- Stiffens one side of a thin clamp frame and links it to its hinge and its lifting fork.
- Datum: the hinge pin's axis, and the frame's top face, 7 mm below that axis.
- Hinge pin: 6 mm, fixed in a block beside the bar. The bar turns on it by a few degrees and takes the feed's push.
- Frame: M4 threads 4 mm deep, 91, 201, 311 and 421 mm in front of the axis.
- Fork: sits 14 mm above the frame and is held by two M4 screws from above, 246 and 260 mm in front of the axis. It presses down with 105 N at 221 mm.
- Worst case: the work lies only under the frame's front, 511 mm from the axis.
- Width: 16 mm are free between the presser foot and a fixed arm.
- Behind the bar: the upright face of the carriage, 10 mm from the axis.
- Low weight matters. 400 a year, for left and right alike.

Fork and frame fix the height at 14 mm. I make the width 14 mm too, which leaves air on both sides in the 16 mm gap.

With the work only at the front, the hinge holds 105 x 290 / 511 = 60 N. At the screw 201 mm from the hinge that bends the bar with 12 N m. The counterbore leaves a section modulus of about 220 mm³ there, so the stress is some 54 MPa. 6061-T6 bears that at a third of the weight of steel.

The bar is milled from plate: outline and hinge eye from the side, counterbores and threads from above. The counterbores sink the four screw heads below the top. A grip of 8.2 mm lets M4 x 12 screws end just inside the frame.

The eye is 6.04 mm, a running fit, and its end is rounded so that it can tilt. Every hole lies on the middle line or runs straight across it, so one piece fits left and right. It is anodised.

CAD program (OpenSCAD, mm):

```openscad
// Side bar. Y runs to the back, Z up. The hinge pin's axis lies at y = 291, z = 7, and the frame's top face at z = 0.

$fn = 96;
eps = 0.01;

// M4 screws
THREAD = 4;
PITCH = 0.7;
CORE = 3.3;
CLEAR = 4.5;
COUNTERBORE = 8;

RUN = 0.04;  // play of a running fit, here added to the hole
BEAM_Y = [345, 407];
X_BLOCK_HIGH = 24;
CARRIAGE_THICK = 20;
SIDE_BAR_FRONT = -152;
SIDE_BAR_SIZE = 14;
SIDE_BAR_SCREW_Y = [-130, -20, 90, 200];
FORK_SCREW_Y = [31, 45];
FRAME_HINGE_SIZE = [16, 20];

CARRIAGE_BACK = BEAM_Y[0] - X_BLOCK_HIGH;
CARRIAGE_FRONT = CARRIAGE_BACK - CARRIAGE_THICK;

size = SIDE_BAR_SIZE;
half = SIDE_BAR_SIZE / 2;
hinge = CARRIAGE_FRONT - FRAME_HINGE_SIZE[1] / 2;
corner = 6;
grip = 8.2;

// Runs down from the origin.
module bore(d, depth) {
    translate([0, 0, -depth])
        cylinder(d = d, h = depth + eps);
}

// A blind tapped hole, with the drilled run-out under it.
module tap(depth) {
    bore(THREAD, depth);
    bore(CORE, depth + 3 * PITCH);
}

// For a cap screw whose head bears at the origin.
module counterbore(sunk, grip) {
    bore(CLEAR, grip + eps);
    translate([0, 0, sunk])
        bore(COUNTERBORE, sunk);
}

// The bar seen from its side, x to the back and y up.
module outline() {
    hull() {
        translate([SIDE_BAR_FRONT, 0])
            square([size, size]);
        for (z = [corner, size - corner])
            translate([hinge + half - corner, z])
                circle(r = corner);
    }
}

difference() {
    rotate([90, 0, 90])
        linear_extrude(height = size, center = true)
            outline();

    for (y = SIDE_BAR_SCREW_Y)
        translate([0, y, grip])
            counterbore(size - grip, grip);

    translate([half, hinge, half])
        rotate([0, 90, 0])
            bore(6 + RUN, size + eps);

    for (y = FORK_SCREW_Y)
        translate([0, y, size])
            tap(9.5);
}
```
